We need 5,000 a year of the fixed, internally toothed ring of a strain wave gear, which also houses it; z runs from the motor adapter's face toward the load. A cup with 200 teeth (pitch circle 58.0 mm, module 0.29, 20.4° flanks), lifted 0.29 mm on its long axis, meshes from z = -3.5 to 5.5 and must fall back two teeth a turn, while its 56.2 mm barrel runs on behind. The adapter has a 64.5 mm centring recess, 4 mm deep; the host has an 82 mm bore, six M6 screws passing through and six M5 threading in, alternately on 94 mm; the output bearing, 80 mm across with a recess of 65 x 2.3 mm, sits at z = 24.5 on twelve M3 screws on 74 mm that reach 6 mm in; peak torque is 279 N m, and both joints must hold grease.

Falling back two teeth calls for 202 teeth on 58.58 mm. They are 11 mm wide, to cover the cup's 9 mm, and each flank ends in a 0.5 mm arc that eases entering tips past.

The ring is forged in 42CrMo4, delivered at 30 HRC, then turned and broached, so no later hardening moves the teeth. Their roots lie on 59.1 mm, and the 60 mm throat behind lets the broach through. Between the two, a 66 mm chamber holds grease.

The flange is 107 mm across and 11 mm thick, enough to seat M6 heads reaching 104 mm. Pilots of 64.5 and 82 mm and a 64.97 mm bearing spigot are ground with the ring held by its teeth, so motor, host and bearing all centre on the mesh.

M3 threads run 7.5 mm deep for the screws' 6 mm. A face groove at each joint takes an O-ring: 1.5 mm deep for a 2 mm cord at the adapter, 0.6 mm for 0.8 mm at the bearing.

The part in build123d (millimetres):

```python
"""Circular spline."""

from math import cos, pi, radians, sin, sqrt, tan
from build123d import *

NICK, EDGE, LEAD = 0.2, 0.3, 0.5  # chamfers: thin edges, plain edges, lead-ins
SLIP = 0.03  # play of a locating spigot
MODULE = 0.29  # on the working pitch circles
CUP_TEETH = 200
RING_TEETH = CUP_TEETH + 2
PRESSURE_ANGLE = 20.4
RING_ADDENDUM = 0.5 * MODULE
RING_DEDENDUM = 0.9 * MODULE
RING_WIDTH = 11
RING_PITCH_R = MODULE * RING_TEETH / 2
RING_TIP_R = RING_PITCH_R - RING_ADDENDUM
RING_THICKENING = 0.01  # of the ring's teeth over half a pitch: no backlash at mid width
TIP_ARC_R, TIP_ARC_H = 0.5, 0.18  # the ring's flanks end in an arc, so that entering tips clear by 0.02, twice the wind-up at peak torque
FLANGE_D, FLANGE_T = 107, 11
PILOT_D, PILOT_H = 64.5, 3.5  # h6, ground true to the teeth; centres the motor adapter, and so the cam
SEAT_D, SEAT_L = 82, 4.5  # h7, centres the unit in its host
BODY_D = 80
SKIRT_END = 24.5
SPIGOT_D, SPIGOT_L = 65, 2  # centres the output bearing
GREASE_D, GREASE_END = 66, 19  # grease room round the cup
THROAT_D = 60
MOUNT_PCD, MOUNT_COUNT = 94, 6
MOUNT_HOLE, MOUNT_THREAD = 6.4, 5  # ISO 273 fine clearance for M6, alternating with M5 threads
MOUNT_STAGGER = 180 / MOUNT_COUNT
FLANGE_GROOVE = (74.5, 80.5, 1.5)  # inside, outside, depth
SPLIT_PILOT_D = 69.2
SCREW_PCD = 74
BEARING_SCREW, BEARING_SCREW_COUNT = (3, 20), 12
SKIRT_TAP_DEPTH, SKIRT_DRILL, SKIRT_DRILL_DEPTH = 7.5, 2.5, 9
BODY_GROOVE = (67, SPLIT_PILOT_D, 0.6)
FRONT_Z = -PILOT_H
TEETH_END_Z = FRONT_Z + RING_WIDTH


def half_section(corners):
    """The sketch of a turned piece through corners (r, z); a third number chamfers that corner, or rounds it if negative."""
    with BuildSketch(Plane.XZ) as half:
        with BuildLine():
            Polyline(*[corner[:2] for corner in corners], close=True)
        make_face()
        for r, z, size in sorted((c for c in corners if len(c) == 3), key=lambda c: abs(c[2])):
            vertex = half.vertices().sort_by_distance((r, z))[0]
            if size > 0:
                chamfer(vertex, size)
            else:
                fillet(vertex, -size)
    return half.sketch


def groove_section(groove, face_z, way):
    """The sketch of an O-ring groove in the face at face_z, sunk along way (+1 or -1)."""
    inside, outside, depth = groove
    floor = face_z + way * depth
    return half_section([(inside / 2, face_z), (outside / 2, face_z), (outside / 2, floor), (inside / 2, floor)])


def ring_flank():
    """One flank of the ring's gap that lies on x: three points of its tip arc, from just inside the bore, and the corner of its root."""
    slope, arc_end = radians(PRESSURE_ANGLE), RING_TIP_R + TIP_ARC_H
    points = []
    for r in (RING_TIP_R - MODULE / 20, RING_TIP_R + TIP_ARC_H / 2, arc_end, RING_PITCH_R + RING_DEDENDUM):
        half = pi * MODULE / 4 - RING_THICKENING / 2 - (max(r, arc_end) - RING_PITCH_R) * tan(slope)
        if r < arc_end:
            half += TIP_ARC_R * cos(slope) - sqrt(TIP_ARC_R**2 - (arc_end - r + TIP_ARC_R * sin(slope)) ** 2)
        points.append((r * cos(half / RING_PITCH_R), r * sin(half / RING_PITCH_R)))
    return points


tip, arc_middle, arc_end, root = ring_flank()
with BuildSketch() as gap:
    with BuildLine():
        ThreePointArc(tip, arc_middle, arc_end)
        Line(arc_end, root)
        mirror(about=Plane.XZ)
        for x, y in (tip, root):
            Line((x, y), (x, -y))
    make_face()
with BuildPart() as spline:
    revolve(half_section([
        (RING_TIP_R, FRONT_Z, NICK),
        (PILOT_D / 2, FRONT_Z, EDGE),
        (PILOT_D / 2, 0),
        (FLANGE_D / 2, 0, LEAD),
        (FLANGE_D / 2, FLANGE_T, LEAD),
        (SEAT_D / 2, FLANGE_T),
        (SEAT_D / 2, FLANGE_T + SEAT_L),
        (BODY_D / 2, FLANGE_T + SEAT_L + (SEAT_D - BODY_D) / 2),
        (BODY_D / 2, SKIRT_END),
        ((SPIGOT_D - SLIP) / 2, SKIRT_END),
        ((SPIGOT_D - SLIP) / 2, SKIRT_END + SPIGOT_L, EDGE),
        (THROAT_D / 2, SKIRT_END + SPIGOT_L, LEAD),
        (THROAT_D / 2, GREASE_END + (GREASE_D - THROAT_D) / 2),
        (GREASE_D / 2, GREASE_END),
        (GREASE_D / 2, TEETH_END_Z),
        (RING_TIP_R, TEETH_END_Z, LEAD),
    ]), Axis.Z)
    revolve(groove_section(FLANGE_GROOVE, 0, 1), Axis.Z, mode=Mode.SUBTRACT)
    revolve(groove_section(BODY_GROOVE, SKIRT_END, -1), Axis.Z, mode=Mode.SUBTRACT)
    with PolarLocations(MOUNT_PCD / 2, MOUNT_COUNT):
        Hole(MOUNT_HOLE / 2)
    with PolarLocations(MOUNT_PCD / 2, MOUNT_COUNT, MOUNT_STAGGER):
        Hole(MOUNT_THREAD / 2)
    with Locations((0, 0, SKIRT_END)), PolarLocations(SCREW_PCD / 2, BEARING_SCREW_COUNT):
        CounterBoreHole(SKIRT_DRILL / 2, BEARING_SCREW[0] / 2, SKIRT_TAP_DEPTH, SKIRT_DRILL_DEPTH)
    with BuildSketch(Plane.XY.offset(FRONT_Z)):  # gaps of the inside teeth
        with PolarLocations(0, RING_TEETH):
            add(gap.sketch)
    extrude(amount=RING_WIDTH, mode=Mode.SUBTRACT)

result = spline.part
```
